The swinging arm of a gauge holds a belt drive over the work. This part is the arm's body and the drive's housing. Datum: hinge axis at y 0, z 0; front is -y; x from the left side.

- Hub: seats at x 48; spigot 19.95, four M4 threads on a 17.5 radius at 45°.
- Drive plate: 6 thick, flush with the left side, six M3 screws at (y, z) -322, 15; -260, 44; -160, 44; -70, 44; 14, 30; -40, -15. A seventh M3 enters its upper edge from above at x 3, y -189.
- Wheels, to x 33: 24 in diameter at -258, -4; -120, -4; -295 ±4, 25; 34 in diameter at -34, 15.
- Work: up to 70 in diameter, centred at y -189, its top at z 0.5, pressing on the belt from below.
- Hand load: 150 N at y -315.
- 60 a year.

The arm has to be a stiff beam and a box at once, with a gap where the work meets the belt. A tub milled from solid 6061-T6 does it without a pattern, which 60 a year would hardly repay.

It is 352 long, 75 high and 48 deep, with 4 mm walls and a 5 mm floor. The tub's inside corners have a 6.5 mm radius, so a 13 mm cutter reaches the 43 mm depth.

An arch over the work is 184 wide at the bottom, 110 at its crown and ends at z 15.5, 15 mm above the work. It leaves a beam 36.5 high. 150 N acts 181 mm from the arch's rear corner: 27 N m on a section modulus of about 1,680 mm³, or 16 MPa.

Six bosses grow from the walls for the plate's M3 threads and end 6 mm below the rim, so the plate lies flush. The floor has a 20 mm hole for the hub's spigot and four 4.5 mm holes around it.

The part in CadQuery (millimetres):

```python
"""Arm cover. A tub milled from solid and open to the left; its arch bares the belt's lower run."""

import math
import cadquery as cq

EDGE = 1
DRILL_POINT = 140
WORK_Y = 101
PIVOT_Y = 290
ARM_W = 48
ARM_FRONT = -330
ARM_BACK = 22
ARM_BOTTOM = -23
ARM_TOP = 52
ARM_CORNER = 7
ARM_RIM = 1.5
ARCH_Y = WORK_Y - PIVOT_Y
COVER_ARCH = (184, 110, 15.5)
ARCH_CORNER = 2  # cutter radius
ARM_WALL, ARM_FLOOR, CARRIER_T, POCKET_R = 4, 5, 6, 6.5
CARRIER_SCREWS = ((-322, 15), (-260, 44), (-160, 44), (-70, 44), (14, 30), (-40, -15))
TOP_SCREW_AT = (CARRIER_T / 2, ARCH_Y)
CARRIER_THREAD_L = 7
HUB_SPIGOT = 20
HUB_SCREW_R = 17.5
PITCH = {3: 0.5, 4: 0.7, 5: 0.8, 6: 1, 8: 1.25, 16: 2}
CLEAR = {3: 3.4, 4: 4.5, 5: 5.5, 6: 6.6, 8: 9}


def core_hole(thread):
    return round(thread - PITCH[thread] + 0.01, 1)


def tapped(point, thread, depth):
    """A blind thread along X, with its core hole three pitches deeper."""
    core_r = core_hole(thread) / 2
    core_depth = depth + 3 * PITCH[thread]
    tip = core_r / math.tan(math.radians(DRILL_POINT / 2))
    return (
        cq.Workplane("XY", origin=point)
        .polyline([
            (0, 0),
            (0, thread / 2),
            (depth, thread / 2),
            (depth, core_r),
            (core_depth, core_r),
            (core_depth + tip, 0),
        ])
        .close()
        .revolve(360, (0, 0, 0), (1, 0, 0))
    )


def arm_block(length, inset=0, corner=ARM_CORNER):
    """The arm's side outline, drawn in by inset and extruded along X."""
    return (
        cq.Workplane("YZ")
        .center((ARM_FRONT + ARM_BACK) / 2, (ARM_BOTTOM + ARM_TOP) / 2)
        .rect(ARM_BACK - ARM_FRONT - 2 * inset, ARM_TOP - ARM_BOTTOM - 2 * inset)
        .extrude(length)
        .edges("|X")
        .fillet(corner)
    )


def arch(mouth, crown, top, corner):
    """The opening over the armature, seen from the side."""
    return (
        cq.Workplane("YZ", origin=(0, ARCH_Y, 0))
        .polyline([
            (mouth / 2, ARM_BOTTOM - ARM_WALL),
            (mouth / 2, ARM_BOTTOM),
            (crown / 2, top),
            (-crown / 2, top),
            (-mouth / 2, ARM_BOTTOM),
            (-mouth / 2, ARM_BOTTOM - ARM_WALL),
        ])
        .close()
        .extrude(ARM_W)
        .edges("|X")
        .edges(">Z")
        .fillet(corner)
    )


def carrier_boss(y, z, length):
    """A lobe round a carrier screw, blended into the nearest wall with the cutter's radius."""
    lobe = ARM_WALL
    blend_x = math.sqrt((lobe + POCKET_R) ** 2 - (POCKET_R - lobe) ** 2)
    blend_y = POCKET_R - lobe
    slope = math.atan2(blend_y, blend_x)
    meet_x, meet_y = lobe * math.cos(slope), lobe * math.sin(slope)
    middle = (1.5 * math.pi + math.pi + slope) / 2
    mid_x = blend_x + POCKET_R * math.cos(middle)
    mid_y = blend_y + POCKET_R * math.sin(middle)
    _, turn = min((z - ARM_BOTTOM, 0), (ARM_BACK - y, 90), (ARM_TOP - z, 180), (y - ARM_FRONT, 270))
    return (
        cq.Workplane("YZ", origin=(CARRIER_T, y, z))
        .transformed(rotate=(0, 0, turn))
        .moveTo(-blend_x, -lobe - 1)
        .lineTo(blend_x, -lobe - 1)
        .lineTo(blend_x, -lobe)
        .threePointArc((mid_x, mid_y), (meet_x, meet_y))
        .threePointArc((0, lobe), (-meet_x, meet_y))
        .threePointArc((-mid_x, mid_y), (-blend_x, -lobe))
        .close()
        .extrude(length)
    )


depth = ARM_W - ARM_FLOOR
cover = (
    arm_block(ARM_W)
    .faces(">X").edges().fillet(ARM_RIM)
    .faces("<X").edges().fillet(EDGE)
    .cut(arm_block(depth, ARM_WALL, POCKET_R))
)
for y, z in CARRIER_SCREWS:
    cover = cover.union(carrier_boss(y, z, depth - CARRIER_T))
cover = cover.cut(arch(*COVER_ARCH, ARCH_CORNER))
for y, z in CARRIER_SCREWS:
    cover = cover.cut(tapped((CARRIER_T, y, z), 3, CARRIER_THREAD_L))

top_screw = cq.Workplane("XY", origin=(*TOP_SCREW_AT, ARM_TOP)).circle(CLEAR[3] / 2).extrude(-ARM_WALL)
hub = cq.Workplane("YZ", origin=(depth, 0, 0)).circle(HUB_SPIGOT / 2).extrude(ARM_FLOOR)
hub_screws = (
    cq.Workplane("YZ", origin=(depth, 0, 0))
    .polarArray(HUB_SCREW_R, 45, 360, 4)
    .circle(CLEAR[4] / 2)
    .extrude(ARM_FLOOR)
)

result = cover.cut(top_screw).cut(hub).cut(hub_screws)
```
